- Along both sides of a router's bed a strip lies open between the planks and the moving gantry. This part covers it, so that fewer chips fall on the guides below, and ties the two end plates together at the top.
- Sizes in mm from the middle of the bed. The planks end at 179.85 and are 15 thick. The gantry's uprights run past at 203, along nearly the whole length.
- It lies on the upper edges of two end plates, level with the planks' underside. They are 15 thick and 520 apart over their outer faces, with an M4 thread at 191 in the middle of each edge.
- Screw heads must stay below the bed's surface, where work may overhang the planks by 15.
- Loads: a hand leaning on it with 50 N, and a share of the 680 N that pushes the end plates apart when the gantry stalls.
- 1,600 a year, the same for left and right.

Stock angle does this job with two holes. The lip is 20 x 20 x 2 mm in 6063-T6, sawn to 520 mm and drilled in a jig.

Its flat leg covers 180 to 200 mm from the bed's middle. That leaves 0.15 mm to the planks and 3 mm to the passing uprights.

The upright leg is there for stiffness. The lip is held only at its ends, 505 mm apart, and a flat strip of the same width would have just 20 x 2³/12 = 13 mm⁴ against a leaning hand. The angle has about 2,900 mm⁴. This leg stands on the outer side, 18 mm from the planks, and rises 5 mm above the bed.

The 4.5 mm holes are 9 mm from the heel, where a 9 mm washer clears the upright leg by 2.5 mm. A button head on its washers rises about 4 mm from the leg, well below the bed's surface.

If one lip took the whole 680 N, the section through a hole would see 680/67 = 10 N/mm².

The part in CadQuery (millimetres):

```python
"""Bed lip.

x = 0 is its outer face, 200 from the middle of the bed, and x runs toward that middle.
y = 0 is half way between the end plates, z = 0 their upper edges.
"""

import cadquery as cq

BASE_W, BASE_L = 400, 520
PLATE_T = 15  # thickness of the end plates
ANGLE_T = 2
LIP_W, LIP_SCREW_X = 20, 191
CLEAR = {2: 2.4, 3: 3.4, 4: 4.5, 5: 5.5, 6: 6.6, 8: 9}
SIDES = (-1, 1)

LIP_SCREWS = [(BASE_W / 2 - LIP_SCREW_X, s * (BASE_L - PLATE_T) / 2) for s in SIDES]


def angle(leg, length):
    """An equal angle along Y, its heel on the axis."""
    return (
        cq.Workplane("XZ")
        .polyline([(0, 0), (leg, 0), (leg, ANGLE_T), (ANGLE_T, ANGLE_T), (ANGLE_T, leg), (0, leg)])
        .close()
        .extrude(length / 2, both=True)
    )


screw_holes = cq.Workplane("XY").pushPoints(LIP_SCREWS).circle(CLEAR[4] / 2).extrude(ANGLE_T)
lip = angle(LIP_W, BASE_L).cut(screw_holes)

result = lip
```
